The main ball bearing of a turbomolecular pump, 22 mm outside and 7 mm wide, must float softly in its casing so that the rotor can run up through its resonances to 60,000 rpm. Its seat is 26 mm across and 11 mm long, measured from a shoulder with an 18 mm opening to a screwed retainer that stops on metal; one of these parts goes at each end of the bearing, so 3,000 are needed a year. The bearing's inner ring, 12.5 mm across, spins and must stay free, the axial load is an estimated 80 N (70 N of magnetic preload and 10 N of rotor weight), and turbopump oil wets everything.

The bearing needs soft support both sideways and endways, without touching metal. An L-shaped ring that cups one edge of the bearing gives both, and the same ring turned over serves the other end. It is moulded in FKM, which withstands the oil.

- **Section:** floor and wall are both 2.3 mm thick when free. The seat leaves 2 mm at each place, so the rubber is squeezed by 0.3 mm and the bearing has no play. The retainer's metal stop fixes the endways squeeze.
- **Lip:** it reaches only 1.2 mm along the bearing. The two lips support 2.4 mm of its 7 mm width, which keeps the sideways support soft.
- **Floor:** the 18 mm bore stays 2.75 mm clear of the spinning inner ring. Between 18 and 22 mm it offers 126 mm², so the load presses with 80/126 = 0.64 MPa.
- **Corner:** a 0.5 mm chamfer on the outer edge keeps the oversize ring from catching in the corner of its seat.

CAD program (build123d, mm):

```python
"""Damper ring. Cups one edge of the main bearing; drawn unsqueezed."""

from build123d import *

EDGE = 0.5  # usual chamfer
BEARING_D = 22
DAMPER_T, DAMPER_BORE, DAMPER_L, SQUEEZE = 2, 18, 3.2, 0.3  # soft, so that the rotor passes both resonances by 48,000 rpm
SEAT_D = BEARING_D + 2 * DAMPER_T
outside = [(SEAT_D + 2 * SQUEEZE, -SQUEEZE, EDGE), (SEAT_D + 2 * SQUEEZE, DAMPER_L)]
inside = [(DAMPER_BORE, -SQUEEZE), (DAMPER_BORE, DAMPER_T), (BEARING_D, DAMPER_T), (BEARING_D, DAMPER_L)]

corners = outside + (inside or [(0, outside[0][1]), (0, outside[-1][1])])[::-1]
with BuildPart() as body:
    with BuildSketch(Plane.XZ) as section:
        Polygon(*[(d / 2, z) for d, z, *_ in corners], align=None)
        for d, z, size in (c for c in corners if len(c) == 3):
            chamfer(section.vertices().sort_by_distance((d / 2, z, 0))[0], size)
    revolve(axis=Axis.Z)

result = body.part
```
